- This is the rear half of a toy robot's head, which a child turns by hand and leans on with 50 N at the crown.
- Measure from the turning axis and the torso's top face. The seam is the upright plane through the axis.
- Front half: 1.8 mm wall, with a 1.2 mm deep lip that enters this half. Two 5.2 mm posts with 2.1 mm pilots end 1.5 mm behind the seam, 27.6 mm to each side and 9.8 mm up. They take 2.6 × 8 mm screws.
- Torso: a 14.2 mm bore, 3.9 mm deep, with an 11.5 × 1.5 mm O-ring 1.7 mm below its top.
- Turning must end at 45° each way. Two fore-and-aft ribs inside the torso, 11.4 mm to each side of the axis, are there to stop it. They begin 1.2 mm below the top face.
- Half of each ear's seat: 23.6 mm across, 26.5 mm up, 36.1 mm out. The ear's 19.4 mm stem enters the head there, 2.8 mm deep.
- Lamp: a 5 mm LED that points up into the head. The two halves of the neck hold it by its 5.8 × 1 mm rim, whose underside is 4.1 mm up, and its leads run down through the neck into the torso.
- Yearly need: 100,000.

Besides closing the head, this half has to stop it from turning. A lug 6 mm wide reaches 13 mm back from the axis at the level of the neck's flange. Turned 45°, its corner stands 3 × cos 45° + 13 × sin 45° = 11.3 mm to the side, where it meets the torso's rib at 11.4 mm.

I mould it in ABS with 1.8 mm walls, parted on the seam. The screws come from behind, so each has a 5.8 mm well, drawn by the cavity, with a 1.8 mm floor under the screw's head. The wells fill the chin's corners, which ties them to the wall on two sides.

The edge is rebated for the front's lip and stands back 0.3 mm, which leaves an even line at the seam. The other half of the neck is part of the shell: a 14 mm journal with the ring's groove, a flange below the torso's top and a 17 mm shoulder above it.

The part in CadQuery (millimetres):

```python
"""Helmet back. Heights are from the floor on which the toy stands: the torso's top face is at z = 240. The head turns about the z axis, and its back is toward +y."""

import math
import cadquery as cq

WALL = 1.8
DRAFT, PIN_DRAFT = 1, 0.6
LAP, REVEAL = 1.2, 0.3  # the lip of a seam, and the line that it leaves outside
SCREW_HOLE = 2.9
WELL_D = 8.2
WELL_BORE = 5.8
WELL_FLOOR = 1.8
CHIN_Z, HEIGHT = 244.6, 300
HELMET = [(33, CHIN_Z), (35, 250.5), (35.9, 257), (35.6, 265), (34.3, 274), (31.8, 282), (27.7, 289.4), (21.2, 295.4), (11.5, 298.7), (0, HEIGHT)]  # radius, height
EAR_Z = 266.5
EAR_D = 23.6
EAR_SEAT = 36.1
EAR_STEM = 19.4
HELMET_SCREWS, HELMET_MEET = [(-27.6, 249.8), (27.6, 249.8)], 1.5  # x, z, and the y where post and well meet
NECK_D, NECK_JOURNAL, NECK_BORE, NECK_SEAT, NECK_FLANGE, NECK_LUG = 17, 14, 8, 236, 1.5, (3, 13)  # journal, flange and stop lug
NECK_RING, NECK_RING_Z = (11.5, 1.5), 238.3  # O-ring that keeps the head where it is turned
LAMP_Z = 244.1
TOP_Z = 240


def inward(points, inset):
    """Points of a rising profile (radius, height), moved square to it toward the axis."""
    moved = []
    for k, (r, z) in enumerate(points):
        (r0, z0), (r1, z1) = points[max(k - 1, 0)], points[min(k + 1, len(points) - 1)]
        length = math.hypot(r1 - r0, z1 - z0)
        moved.append((r - inset * (z1 - z0) / length, z + inset * (r1 - r0) / length) if r else (0, z - inset))
    return moved


def helmet_ball(inset=0):
    profile, base = inward(HELMET, inset), CHIN_Z - 2
    start = (profile[0][0] - 0.42 * (profile[0][1] - base), base)
    lean = math.radians(DRAFT)
    above_chin = (
        cq.Workplane(cq.Plane(origin=(0, 0, CHIN_Z + inset), xDir=(1, 0, 0), normal=(0, math.sin(lean), math.cos(lean))))
        .rect(200, 200)
        .extrude(100)
    )  # the chin rises toward the front for draft
    return (
        cq.Workplane("YZ")
        .spline([start, *profile[1:]], tangents=[(0.9 * 0.47, 0.9), (-1, 0)], scale=False)
        .lineTo(0, base)
        .close()
        .revolve(360, (0, 0, 0), (0, 1, 0))
        .intersect(above_chin)
        .faces("%PLANE")
        .edges()
        .fillet(max(2 - inset, 0.5))
    )


def helmet_body(inset=0):
    behind = cq.Workplane("XZ").rect(800, 800).extrude(-400)
    return helmet_ball(inset).cut(behind).mirror("XZ")


def neck():
    """Half of the hollow neck: flange, journal with its O-ring groove, the part that shows, and the seat of the lamp."""
    outer, journal, hole, groove, low = NECK_D / 2, NECK_JOURNAL / 2, NECK_BORE / 2, NECK_RING[0] / 2 + 0.1, NECK_SEAT - 0.2
    points = [
        (hole, low - NECK_FLANGE),
        (outer, low - NECK_FLANGE + 0.13),
        (outer, low - 0.05),
        (journal, low),
        (journal, NECK_RING_Z - 1),
        (groove, NECK_RING_Z - 0.95),
        (groove, NECK_RING_Z + 0.95),
        (journal, NECK_RING_Z + 1),
        (journal, TOP_Z),
        (outer, TOP_Z),
        (outer, CHIN_Z + 0.7),
        (1.9, CHIN_Z + 0.7),
        (1.9, LAMP_Z - 1.1),
        (outer - WALL, LAMP_Z - 1.25),
        (outer - WALL, TOP_Z + 1.4),
        (hole, TOP_Z + 0.6),
    ]
    return cq.Workplane("XZ").polyline(points).close().revolve(180, (0, 0, 0), (0, 1, 0))


def well_bore(x, z, outside, meet):
    """The room for a screw's head and the driver, and the hole for its shank."""
    depth = outside - meet - WELL_FLOOR
    foot = WELL_BORE / 2 + depth * math.tan(math.radians(PIN_DRAFT))
    room = cq.Solid.makeCone(foot, WELL_BORE / 2, depth, cq.Vector(x, outside, z), cq.Vector(0, -1, 0))
    shank = cq.Workplane("XZ", origin=(x, outside, z)).circle(SCREW_HOLE / 2).extrude(outside - meet)
    return cq.Workplane(obj=room).union(shank)


# hollow half, with the rebate that takes the lip of the other half
middle = helmet_body(WALL / 2)
rebate = cq.Solid.extrudeLinear(middle.faces("<Y").val(), cq.Vector(0, LAP, 0))
helmet = (
    helmet_body()
    .cut(helmet_body(WALL))
    .cut(cq.Workplane(obj=rebate))
    .cut(cq.Workplane("XZ", origin=(0, REVEAL, 0)).rect(800, 800).extrude(400))
    .union(neck())
)

# flat seats of the ears
seat_limits = (
    cq.Workplane("ZX", origin=(0, 0, (CHIN_Z + HEIGHT) / 2))
    .rect(HEIGHT - CHIN_Z, 2 * EAR_SEAT)
    .extrude(EAR_D, taper=DRAFT)
)
inside = helmet_ball(WALL - 0.1)
for way in (1, -1):
    seat = (
        cq.Workplane("YZ", origin=(way * (EAR_SEAT - 5), 0, EAR_Z))
        .circle((EAR_D - 0.3) / 2)
        .extrude(way * 6)
        .intersect(seat_limits)
        .cut(inside)
    )
    helmet = helmet.union(seat)
for way in (1, -1):
    helmet = helmet.cut(cq.Workplane("YZ", origin=(way * 25, 0, EAR_Z)).circle((EAR_STEM + 0.1) / 2).extrude(way * 20))

# the lamp is held by its rim
lamp = cq.Workplane("XY", origin=(0, 0, LAMP_Z))
helmet = helmet.cut(lamp.circle(5.1 / 2).extrude(CHIN_Z + 4 - LAMP_Z)).cut(lamp.circle(5.9 / 2).extrude(1.05))

for x, z in HELMET_SCREWS:  # each well fills a corner of the chin
    way, reach = math.copysign(1, x), WELL_D / 2 + 0.4
    near, low, high = abs(x) - reach, CHIN_Z - 8, z + reach
    well = (
        cq.Workplane("XZ", origin=(way * (near + 45) / 2, 30, (low + high) / 2))
        .placeSketch(cq.Sketch().rect(45 - near, high - low).vertices().fillet(4))
        .extrude(30 - HELMET_MEET, taper=PIN_DRAFT)
        .intersect(middle)
    )
    helmet = helmet.union(well)
for x, z in HELMET_SCREWS:
    helmet = helmet.cut(well_bore(x, z, 40, HELMET_MEET))

# stop lug
lug_length = NECK_LUG[1] - NECK_JOURNAL / 2
grow = lug_length * math.tan(math.radians(PIN_DRAFT))
lug_low, lug_high = NECK_SEAT - NECK_FLANGE, NECK_SEAT - 0.35
lug = (
    cq.Workplane("ZX", origin=(0, NECK_JOURNAL / 2, (lug_low + lug_high) / 2))
    .rect(lug_high - lug_low + 2 * grow, 2 * (NECK_LUG[0] + grow))
    .extrude(lug_length, taper=PIN_DRAFT)
)
helmet = helmet.union(lug)

result = helmet
```
